To block a lock core when the key is out, we need a loose slug above each key pin. This one goes with the 2.95 mm key pin; 200,000 a year.

From the core's axis, the key pin's inner end rests at 0.9 mm, so its outer end is at 3.85 mm. The core's surface is at 4.47 mm and the shell's bore at 4.5 mm. The slug must bridge that joint, and clear the core when the key lifts the pair by 0.5 mm.

Chambers are 2.0 mm in the core and 2.05 mm in the shell. A spring of 1.8 mm diameter sits on top; for an equal push in all stacks its inner end should rest at 5.3 mm, give or take 0.2.

Someone may force the core with 1 N m, shared by six slugs. Assembly is quick and by hand, in a lock that sees damp.

Forcing the core puts 1000 / 4.5 / 6 = 37 N on each slug. At 1.9 mm diameter that is 37 / 2.8 mm² = 13 MPa of shear, so brass is ample. It also slides well and doesn't rust. I use C260, headed from wire: the 0.2 mm allowed on length doesn't call for turning.

The length is 5.3 - 3.85 = 1.45 mm. At rest that puts about 0.6 mm in the core and 0.8 mm in the shell. Lifted by the key, its inner end stands at 4.35 mm, still just inside the core's radius. The 0.15 mm chamfer lets the chamber's rim ease it out as the core starts to turn.

Both ends have the same chamfer, so it can be dropped in either way up.

CAD program (CadQuery, mm):

```python
"""Short driver. Its inner end is at z = 0, which at rest is 3.85 mm from the core's axis."""

import cadquery as cq

PIN_D = 1.9
PIN_EDGE = 0.15
PIN_TOP = 4.35
STACK_L = 4.4
DEEP = 1.4  # from the key's axis to the floor of a notch

# Each driver makes its stack up to the same length, and goes in either way up.
length = STACK_L - (PIN_TOP - DEEP)

result = (
    cq.Workplane("XY")
    .circle(PIN_D / 2)
    .extrude(length)
    .faces("<Z or >Z")
    .edges()
    .chamfer(PIN_EDGE)
)
```
